Between two stages of a servo's gear train we need a pinion that turns freely on a fixed, hardened 1.5 mm pin. Heights count from its lower thrust face, and it has 5.5 mm between the faces that bound it.

It drives a steel wheel of 41 teeth, module 0.3, 20°, profile shift -0.4, at 7.65 mm centres and heights of 1.75 to 3.85 mm. It is itself driven by a 1 mm thick wheel pressed on it between 4.15 and 5.15 mm; that wheel can be broached to any form. Torque is 56 mN m at stall, speed 2,000 rpm, in grease.

Two neighbours crowd its lower end. A wheel 10.86 mm across turns 6.75 mm away, at heights of 0.25 to 1.25 mm. A pinion 3.46 mm across turns 3.68 mm away, up to 1.45 mm.

The yearly need is 8,000.

Centres of 7.65 mm and a 41-tooth wheel leave ten teeth. A shift of +0.4 matches the wheel and nearly removes undercut. The tips are cut back to 3.76 mm, which keeps them from growing thin and brittle once hardened.

The tooth force is 56 / 1.5 = 37 N, and each of the ten teeth meets it four times as often as the wheel's. So I use 16MnCr5, turned, hobbed and case-hardened.

Teeth cannot run the full length: at 3.76 mm they would cut into the wheel that passes 6.75 mm away. The lowest 1.65 mm is a plain sleeve of 2.3 mm, which clears that wheel by 0.17 mm.

At the top the teeth are turned down to 3.1 mm. The driving wheel is pressed over these stubs against the shoulder at 4.15 mm, and their form carries the torque. A 0.25 mm chamfer leads them in.

The 1.53 mm bore runs with 0.03 mm of play and leaves 0.48 mm under the tooth roots. Overall length is 5.3 mm.

The part in CadQuery (millimetres):

```python
"""Second pinion."""

import math
import cadquery as cq

PRESSURE_ANGLE, SHIFT, SHORT_TIP, BACKLASH = 20, 0.4, 0.87, 0.01
MODULE, TEETH = 0.3, 10
SECOND_WHEEL_Z = 23.1
FAST_GEAR_Z, FAST_GEAR_L = 18.95, 5.3  # first and second pinion
SLEEVE_D, SLEEVE_L = 2.3, 1.65  # the second pinion's foot, beside the first wheel
STUB_LEAD = 0.25
BORE_LEAD = 0.15
RUN_PLAY = 0.03  # on the diameter
FAST_PIN_D = 1.5

pitch_d = MODULE * TEETH
root_d = MODULE * (TEETH + 2 * SHIFT - 2.5)


def tip_d(addendum):
    return MODULE * (TEETH + 2 * SHIFT + 2 * addendum)


def polar(radius, angle):
    return radius * math.cos(math.radians(angle)), radius * math.sin(math.radians(angle))


def flank(outer_d):
    """One flank of a tooth, from the base circle outwards: radius, and degrees from the tooth's middle."""
    pressure = math.radians(PRESSURE_ANGLE)
    base = pitch_d / 2 * math.cos(pressure)
    thickness = MODULE * (math.pi / 2 + 2 * SHIFT * math.tan(pressure)) - BACKLASH
    points = []
    for k in range(5):
        radius = base + (outer_d / 2 - base) * (k / 4) ** 1.5
        roll = math.acos(base / radius)
        half = thickness / pitch_d + math.tan(pressure) - pressure - math.tan(roll) + roll
        points.append((radius, math.degrees(half)))
    return points


def toothed(outer_d):
    """The outline of a gear, with a tooth on +x."""
    side, step = flank(outer_d), 360 / TEETH
    foot, foot_half, (tip, tip_half) = root_d / 2, side[0][1], side[-1]
    outline = cq.Workplane("XY").moveTo(*polar(foot, -foot_half))
    for middle in (k * step for k in range(TEETH)):
        rising = [polar(radius, middle - half) for radius, half in side]
        falling = [polar(radius, middle + half) for radius, half in reversed(side)]
        outline = (
            outline.lineTo(*rising[0])
            .spline(rising[1:], includeCurrent=True)
            .threePointArc(polar(tip, middle), polar(tip, middle + tip_half))
            .spline(falling[1:], includeCurrent=True)
            .lineTo(*polar(foot, middle + foot_half))
            .threePointArc(polar(foot, middle + step / 2), polar(foot, middle + step - foot_half))
        )
    return outline.close()


bore = FAST_PIN_D + RUN_PLAY
tip, shoulder = tip_d(SHORT_TIP), SECOND_WHEEL_Z - FAST_GEAR_Z
# Where the wheel sits, the pinion's teeth are turned down to half their height.
stub = round((tip + root_d) / 2, 1)

# the turned blank from its foot up, as (diameter, z)
profile = [
    (SLEEVE_D, 0),
    (SLEEVE_D, SLEEVE_L),
    (tip, SLEEVE_L),
    (tip, shoulder),
    (stub, shoulder),
    (stub, FAST_GEAR_L - STUB_LEAD),
    (stub - 2 * STUB_LEAD, FAST_GEAR_L),
    (bore, FAST_GEAR_L),
    (bore, BORE_LEAD),
    (bore + 2 * BORE_LEAD, 0),
]

blank = (
    cq.Workplane("XZ")
    .polyline([(d / 2, z) for d, z in profile])
    .close()
    .revolve(360, (0, 0, 0), (0, 1, 0))
)

result = blank.intersect(toothed(tip_d(1)).extrude(FAST_GEAR_L))
```
